In a small electric gripper, each fingertip hangs on two pairs of links that keep it parallel. This is the driven link; each gripper has four, so we need 400 a year.

Origin at its pivot, a fixed 4 mm steel pin on which it swings; x points outward and z toward the motor, in mm. The fingertip turns on a 4 mm pin at (28, -57), which the links must hold. At (-12.5, 3.6) they must hold a 3 mm pin that slides in the drive nut's slot. From this position the link swings 14° one way and 46° the other.

Between the gripper's body and the fingertip there is 4.4 mm of room. In the same plane a straight link, 10 mm wide, runs from (-16, -15) to (12, -72) and swings in parallel.

At full grip the drive pin puts 280 N on each link, at a lever of 11 mm. Indoor use, often wiped.

Fit across the gap comes first: a 4 mm plate leaves 0.2 mm on each side of the 4.4 mm room. At 400 a year such a flat shape is laser-cut from 6061-T6, and the pin holes are drilled and reamed in a jig, because a laser edge is no bearing.

The fits follow what turns. The pivot hole is 4.04 mm and runs on its pin. The other two, 3.98 and 2.98 mm, hold their pins by a press fit, so the fingertip and the nut move on hardened steel.

One piece joins lever and finger arm, so no joint between them can work loose. The arm bends at (35, -13) and is 11.5 mm wide above the bend and 11 below; the lever is 8.5.

The highest moment is at the pivot: 280 N x 11 mm = 3.1 N m. Across the hole that makes about 37 MPa. The stress is highest where the narrower lever leaves the pivot's round end, 3.9 mm out: 2.2 N m make about 45 MPa there. Both are far below the alloy's yield. Black anodising resists wiping.

CAD program (OpenSCAD, mm):

```openscad
// Outer link, drawn flat from its pivot: x outward, y toward the motor (the brief's z), z through the plate.

$fn = 96;

LINK = [28, -57];
KNEE = [35, -13];
LEVER = 13;
LEVER_ANGLE = 16;
LINK_T = 4;
PIN_D = 4;
LEVER_PIN_D = 3;
// added to a pin's diameter
RUNNING = 0.04;
PRESSED = -0.02;
eps = 0.5;

function polar(r, angle) = [r * cos(angle), r * sin(angle)];

LEVER_END = polar(LEVER, 180 - LEVER_ANGLE);

// [centre, diameter]
holes = [
    [[0, 0], PIN_D + RUNNING],
    [LINK, PIN_D + PRESSED],
    [LEVER_END, LEVER_PIN_D + PRESSED]
];

// [start, end, width]
bars = [
    [LEVER_END, [0, 0], 8.5],
    [[0, 0], KNEE, 11.5],
    [KNEE, LINK, 11]
];

module bar(a, b, width) {
    hull() {
        translate(a) circle(d = width);
        translate(b) circle(d = width);
    }
}

difference() {
    linear_extrude(LINK_T)
        for (b = bars)
            bar(b[0], b[1], b[2]);

    for (h = holes)
        translate([h[0].x, h[0].y, -eps])
            cylinder(d = h[1], h = LINK_T + 2 * eps);
}
```
